A charging robot's forearm passes close to parked vehicles, and its metal tube needs a soft cover that yields before paint is scratched. Distances run from the elbow's axis. The cover starts at 68 mm on the Ø90 tube and ends at 460 mm on a ring of Ø125, 9 mm wide. Band clamps 6 mm wide hold both ends, and two M4 screws at 90 mm, on opposite sides, stop it turning. Both ends belong to the same rigid link, so it neither stretches nor bends in use. It is slid on over the free end of the tube before the ring is fitted. Sun, rain and frost; 50 a year.

Softness needs air behind the skin. The sleeve therefore widens from Ø94 at the neck to folds of Ø127 at the root and Ø135 at the crest. Inside the roots it still stands 16.5 mm clear of the tube.

A plain 2 mm sleeve of that width would sag between its ends. Thirty-three folds at 9 mm pitch stiffen it round its girth and still let it dent. EPDM stands sun and frost.

It is pressed in a mould over a core. The core must leave through the wide end, so the folds are only 4 mm deep: ribs of Ø131 pass roots of Ø123 with a stretch of about 7 %. The flare runs smoothly from 98 to 148 mm.

Both ends are plain cuffs, bored Ø90 and Ø125, where the bands seat. Two Ø4.5 holes in the neck take the screws.

The part in CadQuery (millimetres):

```python
"""Forearm bellows."""

import cadquery as cq

CLEARANCE = {3: 3.4, 4: 4.5, 5: 5.5, 6: 6.6, 8: 9.0, 10: 11.0}
TUBE_D = 90
BELLOWS_T = 2
FOREARM_NECK, FOREARM_FLARE, FOREARM_END, FOREARM_SEAT = (68, 104), 142, 460, 125
FOREARM_RIBS = (152, 9, 33, 127, 135)  # first at, pitch, number, root, crest
NECK_SCREW_AT = 90


def ease(t):
    return t * t * (3 - 2 * t)


def ribs(first, pitch, number, root, crest):
    """The outside of a run of folds, as (diameter, z)."""
    folds = [((crest, first + pitch * (k + 0.5) - 0.6), (crest, first + pitch * (k + 0.5) + 0.6), (root, first + pitch * (k + 1))) for k in range(number)]
    return [(root, first), *(corner for fold in folds for corner in fold)]


def bellows(outside):
    inside = [(d - 2 * BELLOWS_T, z) for d, z in reversed(outside)]
    return (
        cq.Workplane("XZ")
        .polyline([(d / 2, z) for d, z in outside + inside])
        .close()
        .revolve(360, (0, 0), (0, 1))
    )


def forearm_folds():
    neck, cuff = TUBE_D + 2 * BELLOWS_T, FOREARM_SEAT + 2 * BELLOWS_T
    flare = [(neck + (cuff - neck) * ease(k / 8), FOREARM_NECK[1] - 6 + (FOREARM_FLARE - FOREARM_NECK[1] + 12) * k / 8) for k in range(9)]
    return [(neck, FOREARM_NECK[0]), *flare, *ribs(*FOREARM_RIBS), (cuff, FOREARM_END - 9), (cuff, FOREARM_END)]


def make_bellows():
    # one drill along X makes both neck screw holes
    screws = (
        cq.Workplane("YZ", origin=(0, 0, NECK_SCREW_AT))
        .circle(CLEARANCE[4] / 2)
        .extrude(TUBE_D / 2 + BELLOWS_T + 1, both=True)
    )
    return bellows(forearm_folds()).cut(screws)


result = make_bellows()
```
